The outward half of a toy robot's left arm is a visible shell with a fixed elbow. Positions are in mm from the shoulder axis on the arm's seam: y back, z up, x outward. The inner half's screws cross the seam at (0, -29) and (-29, -71), 2.6 mm tapping screws that come from the inner side. Round each screw the inner half has a socket, 5.6 inside and 8.4 outside, that reaches 1.2 past the seam. At the wrist, (-44, -80), the fist's neck is 12 square and ends in a flange 14.4 square and 1.8 thick; the forearm points forward there, 18 degrees below level. A decorative band is bonded round the shoulder, out to about x = 15, in two halves that slide on from either side and meet at x = 5; its bore is 39.4 there and narrows to 39.2 at both rims. A spike cluster is bonded on the front of the shoulder's cap, with two 2.4 pegs at (-11.6, 3.6) and (-11.6, -2.6) that reach in to x = 20.5. The fist carries 25 g, and the toy gets dropped. Plan for 60,000 a year.

Loads in play are small, so knocks and looks decide. The shell is ABS with 1.8 mm walls, injection moulded and parted on the seam, and every surface leans away from it so that the tool opens straight outward.

The shoulder is a drum of 39.2 mm, which the band slides over with 0.1 mm to spare at the seam and 0.3 mm from x = 5 outward, closed by a dome that rises to about x = 32. Two holes of 2.6 to 2.7 mm in the dome take the spike cluster's pegs and place it without a jig.

Two bosses of 5.4 mm with 2 mm pilots end on the seam, in the inner half's sockets, which line the two halves up. The screws come from the inner side, so none shows here.

At the wrist a notch holds half of the fist's square neck. The flange lies behind it, so closing the arm traps the fist and its square neck keeps it from turning. Three ribs across the forearm and a round cap at the elbow are moulded on.

The part in build123d (millimetres):

```python
"""Left arm outer."""

import cmath
import functools
import math
from build123d import *

SIDE = Plane.YZ  # outlines in y and z, heights toward the robot's left
PLAN = Plane.XY
WALL = 1.8
DRAFT = 1.0
RIB_DRAFT = 0.65
BORE_DRAFT = 0.56
SHELL_DRAFT = 2.0
SHUT_OFF_DRAFT = 3.0
REACH = 20  # rooms run this far past the parting
BOSS_D, PILOT_D = 5.4, 2.0
ARM_X = 76
WRIST_ANGLE = 18
HUB_X = 57
SHOULDER_R = 19.6
DOME_H, DOME_R, DOME_RISE, DOME_DROP = 15.5, 17.4, 16.3, 1.8
UPPER_ARM_ROWS = [(-62, 11, 13, 7.6), (-48, 12.3, 15, 8.8), (-34, 12.5, 15, 8.8), (-21, 15, 18.6, 13.3), (-9, 14, 13.5, 12)]  # z, half depth, outer and inner height
FOREARM_ROWS = [(-3, -10, 10, 12, 11), (8, -12, 11, 13.5, 11.3), (28, -17, 9.5, 16, 11.3), (41, -20.5, 7.5, 16.2, 11.3), (53, -19, 5, 15.6, 10.6), (63, -15, 1, 11, 8)]
WRIST_AT, FOREARM_ENDS = (-44, -80), [(-30, 0), (30, 0), (30, 61), (-30, 61)]
ELBOW_AT, FOREARM_RIBS = (-7, -54), [22, 27, 32]
ARM_SCREWS = [(0, -29), (-29, -71)]
CLAW_PEGS, CLAW_PEG_D, CLAW_PEG_END = [(-11.6, 3.6), (-11.6, -2.6)], 2.4, 20.5


def tan(angle):
    return math.tan(math.radians(angle))


def polar(radius, angle):
    return radius * math.cos(math.radians(angle)), radius * math.sin(math.radians(angle))


def rect(u0, u1, v0, v1, radius=0):
    return [(u0, v0, radius), (u1, v0, radius), (u1, v1, radius), (u0, v1, radius)]


def corners(points, inset=0.0):
    """The corners of an outline moved in by inset, with radii that fit their sides."""
    ring = [complex(*p[:2]) for p in points]
    turn = math.copysign(1, sum((a.conjugate() * b).imag for a, b in zip(ring, ring[1:] + ring[:1])))
    out = []
    for point, before, here, after in zip(points, ring[-1:] + ring, ring, ring[1:] + ring[:1]):
        a, b = here - before, after - here
        bend = cmath.phase(b / a)
        moved = here + 1j * (a / abs(a) + b / abs(b)) * turn * inset / (1 + math.cos(bend))
        radius = min(point[2], 0.49 * min(abs(a), abs(b)) / math.tan(abs(bend) / 2)) if point[2:] and point[2] else 0
        out.append((moved.real, moved.imag, radius and max(radius - inset * turn * math.copysign(1, bend), 0.15)))
    return out


def sides(points, place):
    """The lines and arcs round a list of corners; place turns (u, v) into a point."""
    ring, turns = [complex(*p[:2]) for p in points], []
    for point, before, here, after in zip(points, ring[-1:] + ring, ring, ring[1:] + ring[:1]):
        a, b, radius = (here - before) / abs(here - before), (after - here) / abs(after - here), point[2]
        half_bend = abs(cmath.phase(b / a)) / 2
        lead = radius * math.tan(half_bend)
        spots = [here - a * lead, here + (b - a) / abs(b - a) * radius * (1 / math.cos(half_bend) - 1), here + b * lead] if radius else [here]
        turns.append([place(s.real, s.imag) for s in spots])
    edges = []
    for turn, following in zip(turns, turns[1:] + turns[:1]):
        edges += [Edge.make_three_point_arc(*turn)] if turn[1:] else []
        edges.append(Edge.make_line(turn[-1], following[0]))
    return edges


def flank(a, b, on):
    """The plane or cone between two edges of a drafted outline."""
    if a.geom_type == GeomType.LINE:
        return Face(Wire.make_polygon([a @ 0, a @ 1, b @ 1, b @ 0]))
    if (b.arc_center - a.arc_center).cross(on.z_dir).length > 1e-6:
        return Face.make_surface_from_curves(a, b)
    return Face.revolve(Edge.make_line(a @ 0, b @ 0), math.degrees(a.length / a.radius), Axis(a.arc_center, (a @ 0 - a.arc_center).cross(a % 0)))


def stack(points, levels, on=PLAN):
    """An outline carried through levels (height, inset)."""
    rings = [sides(corners(points, inset), lambda u, v: on.from_local_coords((u, v, h))) for h, inset in levels]
    flanks = [flank(a, b, on) for lower, upper in zip(rings, rings[1:]) for a, b in zip(lower, upper)]
    return Solid(Shell([Face(Wire(rings[0])), Face(Wire(rings[-1])), *flanks]))


def pad(points, h0, h1, on=PLAN, draft=DRAFT, inset=0.0, edge=0.0, past=0.0):
    """An outline, true at h0, extruded with draft to h1, where edge chamfers it; it runs on behind h0 by past."""
    way, rise = math.copysign(1, h1 - h0), abs(h1 - h0) - edge
    levels = [(h0 - way * past, inset - past * tan(draft)), (h0 + way * rise, inset + rise * tan(draft))]
    if not draft and not edge:
        return Solid.extrude(Face(Wire(sides(corners(points, inset), lambda u, v: on.from_local_coords((u, v, levels[0][0]))))), on.z_dir * (h1 - levels[0][0]))
    return stack(points, levels + [(h1, levels[1][1] + edge)] * bool(edge), on)


def turned(profile, on=PLAN, at=(0, 0), inset=0.0, start=0, angle=360):
    """A profile (radius, height) revolved about the normal of a plane."""
    points = [(r if given[0] else 0, h, radius) for given, (r, h, radius) in zip(profile, corners(profile, inset))]
    face = Face(Wire(sides(points, lambda r, h: on.from_local_coords((at[0] + polar(r, start)[0], at[1] + polar(r, start)[1], h)))))
    return Solid.revolve(face, angle, Axis(on.from_local_coords((*at, 0)), on.z_dir))


def peg(at, d, h0, h1, on=PLAN, draft=DRAFT, edge=0.0, bore=0.0):
    """A round peg or tube, d across at h0, drafted toward h1, where edge rounds it."""
    return turned([(bore / 2, h0), (d / 2, h0), (d / 2 - abs(h1 - h0) * tan(draft), h1, edge), (bore / 2, h1)], on, at, start=37)


def bore(at, d, h0, h1, on=PLAN):
    """A cored hole, d across at h0, that opens toward h1, where its pin is drawn."""
    return peg(at, d, h0, h1, on, -BORE_DRAFT)


def block(x0, x1, y0, y1, z0, z1):
    return pad(rect(x0, x1, y0, y1), z0, z1, draft=0)


def common(a, b):
    return a.solid().intersect(b.solid()).solid()


def within(room, features):
    """Bosses, ribs and reliefs that don't touch each other, cut back to a room."""
    return Compound(features).cut(block(-300, 300, -300, 300, -300, 300).cut(room)).solids()


def united(first, *others, less=()):
    with BuildPart() as part:
        add(first)
        for other in others:
            add(other)
        for other in less:
            add(other, mode=Mode.SUBTRACT)
    return part.part


def boss(at, meet, side, on, d=BOSS_D, pilot=PILOT_D, length=45):
    """The boss that a tapping screw bites in, cored down to the wall."""
    foot, mouth = meet + side * length, pilot / 2 + 0.05
    return turned([(mouth, meet), (d / 2, meet), (d / 2 + length * tan(RIB_DRAFT), foot), (mouth - length * tan(BORE_DRAFT), foot)], on, at, start=37)


def row_at(rows, v):
    """The row at v, on curves that pass through the given rows and never overshoot them."""
    rates = [[(q - p) / (b[0] - a[0]) for p, q in zip(a, b)] for a, b in zip(rows, rows[1:])]
    slopes = [rates[0], *([2 * p * q / (p + q) if p * q > 0 else 0 for p, q in zip(a, b)] for a, b in zip(rates, rates[1:])), rates[-1]]
    k = min(max(sum(r[0] <= v for r in rows) - 1, 0), len(rows) - 2)
    step = rows[k + 1][0] - rows[k][0]
    t = (v - rows[k][0]) / step
    return [(1 + 2 * t) * (1 - t) ** 2 * a + t * (1 - t) ** 2 * step * p + t * t * (3 - 2 * t) * b + t * t * (t - 1) * step * q for a, b, p, q in zip(rows[k], rows[k + 1], slopes[k], slopes[k + 1])]


def arch(row, side, on, skirt=0.0):
    """One section of a half shell: drafted from the parting, rounded over the crown."""
    v, u0, u1, height, full = row
    spot = lambda u, h: on.from_local_coords((u, v, side * h))
    middle, lean = (u0 + u1) / 2, full * height * tan(SHELL_DRAFT)
    shoulder = full * ((u1 - u0) / 2 - lean)
    edges = [Edge.make_bezier(spot(u1, 0), spot(u1 - lean, full * height), spot(middle + shoulder, height), spot(middle, height)),
             Edge.make_bezier(spot(middle, height), spot(middle - shoulder, height), spot(u0 + lean, full * height), spot(u0, 0))]
    base = [spot(u0, 0), *([spot(u0, -skirt), spot(u1, -skirt)] if skirt else []), spot(u1, 0)]
    return Wire(edges + [Edge.make_line(a, b) for a, b in zip(base, base[1:])])


def hull(rows, side, on, wall=0.0):
    """A sculpted half body lofted through rows; with a wall, the room inside it; with a negative one, the skin of a relief."""
    count, length, arches = 2 * len(rows), rows[-1][0] - rows[0][0], []
    for k in range(count + 1):
        v = rows[0][0] + length * k / count
        row, ahead, behind = row_at(rows, v), row_at(rows, v + 1), row_at(rows, v - 1)
        walls = [wall * math.hypot(1, (ahead[i] - behind[i]) / 2) for i in (1, 2, 3)]
        arches.append(arch((v, row[1] + walls[0], row[2] - walls[1], row[3] - walls[2], row[4]), side, on, REACH * (wall > 0)))
    return Solid.make_loft(arches)


def ridge(rows, v, width, out, up, side, on, land=0.45):
    """A rib that runs round a sculpted half body at v."""
    arches = []
    for step, wide, high in ((-1, -0.5, -0.5), (-land, out, up), (land, out, up), (1, -0.5, -0.5)):
        place, u0, u1, height, full = row_at(rows, v + step * width / 2)
        arches.append(arch((place, u0 - wide, u1 + wide, height + high, full), side, on))
    return Solid.make_loft(arches, ruled=True)


def trim(points, side, on, wall, draft=RIB_DRAFT):
    """The drafted outline that closes the ends of a sculpted half body."""
    return pad(points, 0, side * 45, on, draft, wall, past=REACH + 1)


def rim_notch(u, half, v0, v1, side, on):
    """Half of the opening for a square neck, which it meets at its top. Its sides lean, as the mould shuts there."""
    wide = half * (1 + tan(SHUT_OFF_DRAFT) - tan(DRAFT))
    return pad(rect(u - wide, u + wide, v0, v1), 0, side * half, on, SHUT_OFF_DRAFT, past=1)


def bump(at, d, height, side, on, wall, draft=2.0, edge=1.5):
    """A round cap that rises from the parting; with a wall, the room inside it."""
    return peg(at, d - 2 * wall, -side * 1.5 * (wall > 0), side * (height - wall), on, draft, max(edge - wall, 0.3))


FOREARM = Plane((0, *WRIST_AT), x_dir=(0, *polar(1, WRIST_ANGLE - 90)), z_dir=(1, 0, 0))  # u down, v back to the elbow


def dome(inset=0.0):
    return turned([(0, 4), (DOME_R, 4), (DOME_R - 1, DOME_H + 8, 16), (7.5, DOME_H + DOME_RISE - 0.6, 16), (0, DOME_H + DOME_RISE)], SIDE, (0, -DOME_DROP), inset, start=37)


@functools.cache
def arm_body(side, wall=0.0):
    """The left arm's outer (side 1) or inner (side -1) half."""
    k = 0 if side > 0 else 1
    upper = common(hull([(r[0], -r[1], r[1], r[2 + k], 0.72) for r in UPPER_ARM_ROWS], side, SIDE, wall), trim(rect(-30, 30, -59, -10), side, SIDE, 0))
    fore = common(hull([(*r[:3], r[3 + k], 0.78) for r in FOREARM_ROWS], side, FOREARM, wall), trim(FOREARM_ENDS, side, FOREARM, wall))
    shoulder = bump((0, 0), 2 * SHOULDER_R, DOME_H + 0.3 if side > 0 else ARM_X - HUB_X, side, SIDE, wall, RIB_DRAFT, 0.6)
    return united(shoulder, *[dome(wall)] * (side > 0), upper, fore, bump(ELBOW_AT, 14, 18.4 if side > 0 else 13.6, side, SIDE, wall))


def wrist_notch(side):
    return rim_notch(0, 6.1, -1.5, 3.3, side, FOREARM)


@functools.cache
def make_left_arm_outer():
    with BuildPart() as part:
        add(arm_body(1))
        add([ridge([(*r[:4], 0.78) for r in FOREARM_ROWS], v, 3.2, -0.7, 1.1, 1, FOREARM) for v in FOREARM_RIBS])
        add(arm_body(1, WALL), mode=Mode.SUBTRACT)
        add(within(arm_body(1, WALL / 2), [boss(at, 0, 1, SIDE) for at in ARM_SCREWS]))
        add([bore(at, CLAW_PEG_D + 0.1, CLAW_PEG_END - 2, 35, SIDE) for at in CLAW_PEGS], mode=Mode.SUBTRACT)
        add(wrist_notch(1), mode=Mode.SUBTRACT)
    return part.part


result = make_left_arm_outer()
```
